This part closes one end of a workshop compressor's horizontal air receiver. Two go into each machine, so 2,000 are needed a year.

- It is butt-welded to a cylindrical shell of 660 mm outside and 650 mm inside diameter.
- A backing ring of 649.6 mm outside diameter lies under the weld and reaches 15 mm into this part, which must be straight there.
- Pressure is 13.8 bar at worst, rising and falling by about 2 bar many times a day.
- It must add at least 35 L to the receiver.
- It may stand out from the weld by 250 mm at most, because the floor space is limited.
- Condensate lies inside; the outside is painted.
- All pipe connections are in the shell.

A hemisphere would carry the pressure best, but at 330 mm deep it breaks the 250 mm limit. A flat plate would bend. I take a dish close to a 2:1 ellipse: a 594 mm crown radius running into a 114 mm knuckle, 189 mm deep overall. It holds about 44 L.

The wall is 5 mm, equal to the shell's, so the weld joins matching edges. The knuckle is the worst place. With the usual shape factor of 1.33 for these radii, stress is 1.38 × 589 × 1.33 / (2 × 5) = 108 MPa, well below the 355 MPa yield of S355 steel.

A round blank is laser cut and drawn cold in one stroke, which the large knuckle allows. The 24 mm straight skirt gives the backing ring its 15 mm and leaves an edge to trim square. There are no holes to distort in the press.

The part in CadQuery (millimetres):

```python
"""Dished end."""

import math
import cadquery as cq

TANK_R = 330
WALL = 5
END_SKIRT, CROWN_R, KNUCKLE_R = 24, 594, 114  # 2:1 dished ends


def polar(r, degrees):
    return r * math.cos(math.radians(degrees)), r * math.sin(math.radians(degrees))


def slope(degrees):
    return math.tan(math.radians(degrees))


def dish(inset):
    """The solid dome of a dished end, inset from its outer skin."""
    crown, knuckle, centre = CROWN_R - inset, KNUCKLE_R - inset, TANK_R - KNUCKLE_R
    angle = math.degrees(math.acos(centre / (CROWN_R - KNUCKLE_R)))
    crown_z = END_SKIRT - centre * slope(angle)

    def on_knuckle(degrees):
        x, z = polar(knuckle, degrees)
        return centre + x, END_SKIRT + z

    def on_crown(degrees):
        x, z = polar(crown, degrees)
        return x, crown_z + z

    return (
        cq.Workplane("XZ")
        .lineTo(TANK_R - inset, 0)
        .lineTo(TANK_R - inset, END_SKIRT)
        .threePointArc(on_knuckle(angle / 2), on_knuckle(angle))
        .threePointArc(on_crown((angle + 90) / 2), (0, crown_z + crown))
        .close()
        .revolve(360, (0, 0, 0), (0, 1, 0))
    )


result = dish(0).cut(dish(WALL))
```
